- Joins an upright servo motor to the bearing block of a ball screw and encloses their coupling.
- Datum: the screw's axis, on the block's face. The block has a boss 40 mm across and 5 mm high, and M4 threads at x ±13, y ±24. On the boss lies a bearing retainer 39.5 mm across, which reaches 12.5 mm up with its screw heads.
- The screw ends at 35.5 mm.
- On top comes a 60 mm square motor plate with a 40 mm spigot, 2 mm long, a 35 mm hole through both, and M5 screws at ±24.75 both ways. The motor's shaft reaches 16.5 mm below that plate.
- Coupling: 32 mm across, 35 long, from 23.5 mm up. Its lower clamp screw is tightened from side -x, at y -4.5 and 30 mm up.
- A cable clip with an M4 screw goes on side -y, 25 mm up.
- Peak torque 1.9 N m; motor 1.6 kg.
- 200 a year, in dusty air.

The two shafts have to line up, so one 40 mm bore runs right through and takes the boss below and the spigot above. It also leaves 4 mm round the coupling and 0.25 mm round the retainer. The coupling's top end, at 58.5 mm, stands in the motor plate's hole with 1.5 mm round it.

The length follows from the shafts. At 58 mm the motor's shaft ends at 41.5 mm, 6 mm above the screw's end. Outside it is 60 mm square, flush with the motor plate.

The M4 screws to the block stand close to the bore. Their heads sit in 8 mm counterbores, 16 mm deep from the top, so M4 × 50 screws reach the block and the motor plate covers them. The top face has M5 threads for the motor.

A 10 mm hole in the side lets a key reach the clamp screw. A 12 mm step, 4 mm deep, seats a rubber plug against dust. I mill it from 6061 and anodise it black.

The part in CadQuery (millimetres):

```python
"""Coupling housing."""

import cadquery as cq

PITCH = {2: 0.4, 2.5: 0.45, 3: 0.5, 4: 0.7, 5: 0.8, 6: 1, 8: 1.25, 20: 1}  # M20 is fine
CORE = {2.5: 2.05, 3: 2.5, 4: 3.3, 5: 4.2, 6: 5, 8: 6.8, 20: 19}
CLEAR = {2: 2.4, 2.5: 2.9, 3: 3.4, 4: 4.5, 5: 5.5, 6: 6.6, 8: 9}
SINK = {2: 4.2, 3: 6, 4: 8, 5: 9.5, 6: 11}
LEAD_IN = 0.5
BOSS = 40
SERVO_HALF, SERVO_CORNER, SERVO_HOLES = 30, 3, 24.75
HOUSING = 58
HOUSING_HOLES = (24, 13)
HOUSING_SEAT = 42
ACCESS_D, ACCESS_Z, ACCESS_OFF, ACCESS_THICK, ACCESS_BORE = 12, 30, 4.5, 4, 10
HOUSING_CLIP = (0, -SERVO_HALF, 25)

# Square body with the bore for the boss
housing = (
    cq.Workplane("XY")
    .rect(2 * SERVO_HALF, 2 * SERVO_HALF)
    .extrude(HOUSING)
    .edges("|Z")
    .fillet(SERVO_CORNER)
    .faces(">Z")
    .workplane(origin=(0, 0, 0))
    .hole(BOSS)
    .edges(cq.selectors.RadiusNthSelector(-1))
    .chamfer(LEAD_IN)
)

# Screws to the bearing block, heads sunk from the motor's side
housing = (
    housing.faces(">Z")
    .workplane(origin=(0, 0, 0))
    .rect(2 * HOUSING_HOLES[1], 2 * HOUSING_HOLES[0], forConstruction=True)
    .vertices()
    .cboreHole(CLEAR[4], SINK[4], HOUSING - HOUSING_SEAT)
)

# Tapped holes for the motor
housing = (
    housing.faces(">Z")
    .workplane(origin=(0, 0, 0))
    .rect(2 * SERVO_HOLES, 2 * SERVO_HOLES, forConstruction=True)
    .vertices()
    .cboreHole(CORE[5], 5, 11.5, depth=11.5 + 2 * PITCH[5])
)

# Access to the coupling's screw
housing = (
    housing.faces("<X")
    .workplane(origin=(-SERVO_HALF, -ACCESS_OFF, ACCESS_Z))
    .cboreHole(ACCESS_BORE, ACCESS_D, ACCESS_THICK, depth=SERVO_HALF - BOSS / 2 + 3)  # seat of the plug
)

# Tapped hole for the clip
housing = (
    housing.faces("<Y")
    .workplane(origin=HOUSING_CLIP)
    .hole(4, SERVO_HALF - BOSS / 2 + 0.2)
)

result = housing
```
